A spray gun of about 3 kg is live when it fires, and it is bolted to an aluminium bracket on a robot's wrist. Two M6 screws, 34 mm apart, come from behind the bracket and pull the gun against a 15 mm laminate pad on the bracket's front face; each runs in an insulating bush of 8 mm outside diameter. This piece keeps the screw heads and their 12 mm washers off the bracket's rear face. The screws stand 14 mm from the bracket's outer edge, and 20 mm from its two sides. Plugs on the wrist housing sweep past 26.8 mm behind that face, and a washer and head take 7.6 mm. Metal dust settles on everything. The yearly number is 3,000.

The piece must insulate and also bear the screws' clamping force without creeping, which rules out soft plastics. Phenolic laminate does both. A plain block can be sawn from strip and drilled in a jig.

Thickness is a trade between insulation and room. At 15 mm, with washer and head behind it, 4.2 mm remains to the passing plugs. That air gap limits the voltage.

Dust makes the path over the surface matter most. The block is 70 by 26 mm, with the holes on its long centre line. From a washer's rim it is 7 mm to the nearest edge and 15 mm down the side, so 22 mm to the bracket. Inside the holes, along the bushes, it is 15 mm.

The holes are 8.2 mm for the bushes. Each washer then rests on only about 60 mm² of laminate, so the screws must be tightened gently: 4 kN gives 67 MPa.

The model, in build123d:

```python
"""Insulator. The origin is on the wrist's last axis, and the bracket's outer edge is at y = 118. The washers bear at z = 0; the bracket's rear face is at z = 15."""

import math
from build123d import *

def grid(us, vs):
    return [(u, v) for u in us for v in vs]


INSULATOR = 15
INSULATOR_OUTLINE = ((-28, 42), (91, 117))
INSULATOR_SCREWS = grid((-10, 24), (104,))
BUSH_HOLE = 8.2
AXES = {"X": Vector(1, 0, 0), "Y": Vector(0, 1, 0), "Z": Vector(0, 0, 1)}
PLANES = {"X": Plane.YZ, "Y": Plane.XZ, "Z": Plane.XY}
FEATURES = []  # each machined feature, in the order it is cut; the machine programs are written from it


def normal(side):
    return AXES[side[1]] * (1 if side[0] == "+" else -1)


def plane(axis, level):
    return Plane(AXES[axis] * level, PLANES[axis].x_dir, PLANES[axis].z_dir)


def on(side, level, at=(0, 0)):
    """The place at a point of that side, its z pointing out."""
    return Location(Plane(plane(side[1], level).from_local_coords(at), PLANES[side[1]].x_dir, normal(side)))


def note(kind, **sizes):
    FEATURES.append({"kind": kind, **sizes})


def outline(corners):
    """A polygon; a third number rounds that corner."""
    turn = sum(a[0] * b[1] - a[1] * b[0] for a, b in zip(corners, [*corners[1:], corners[0]]))
    with BuildSketch(mode=Mode.PRIVATE) as sketch:
        Polygon(*[c[:2] for c in corners][::1 if turn > 0 else -1], align=None)
        for u, v, *radius in corners:
            if radius and radius[0]:
                fillet(sketch.vertices().sort_by_distance((u, v, 0))[0], radius[0])
    return sketch.sketch.face()


def oblong(us, vs, radius=0):
    return outline([(us[0], vs[0], radius), (us[1], vs[0], radius), (us[1], vs[1], radius), (us[0], vs[1], radius)])


def pad(axis, sketch, start, end, mode=Mode.ADD):
    return extrude(plane(axis, start) * sketch, amount=end - start, dir=AXES[axis], mode=mode)


def spun(profile, axis="Z", at=(0, 0), mode=Mode.ADD):
    """A profile of (radius, station) revolved about an axis through at."""
    place = on("+" + axis, 0, at)
    return revolve(place * (Plane.XZ * outline(profile)), Axis(place.position, AXES[axis]), mode=mode)


def sink(side, level, points, profile):
    """Cuts a round hollow, given as (radius, depth), at each point."""
    cutter = spun([(0, 0), *[(r, -depth) for r, depth in profile]], mode=Mode.PRIVATE)
    add([on(side, level, p) * cutter for p in points], mode=Mode.SUBTRACT)


def point_of(d):
    return d / 2 / math.tan(math.radians(70))  # a 140 degree carbide drill


def drilled(side, level, points, d, depth):
    """Holes through a wall that is depth thick."""
    sink(side, level, points, [(d / 2, 0), (d / 2, depth + 0.5), (0, depth + 0.5 + point_of(d))])
    note("hole", side=side, level=level, points=points, drill=d, deep=depth + 0.5)


with BuildPart() as block:
    pad("Z", oblong(*INSULATOR_OUTLINE), 0, INSULATOR)
    drilled("+Z", INSULATOR, INSULATOR_SCREWS, BUSH_HOLE, INSULATOR)

result = block.part
```
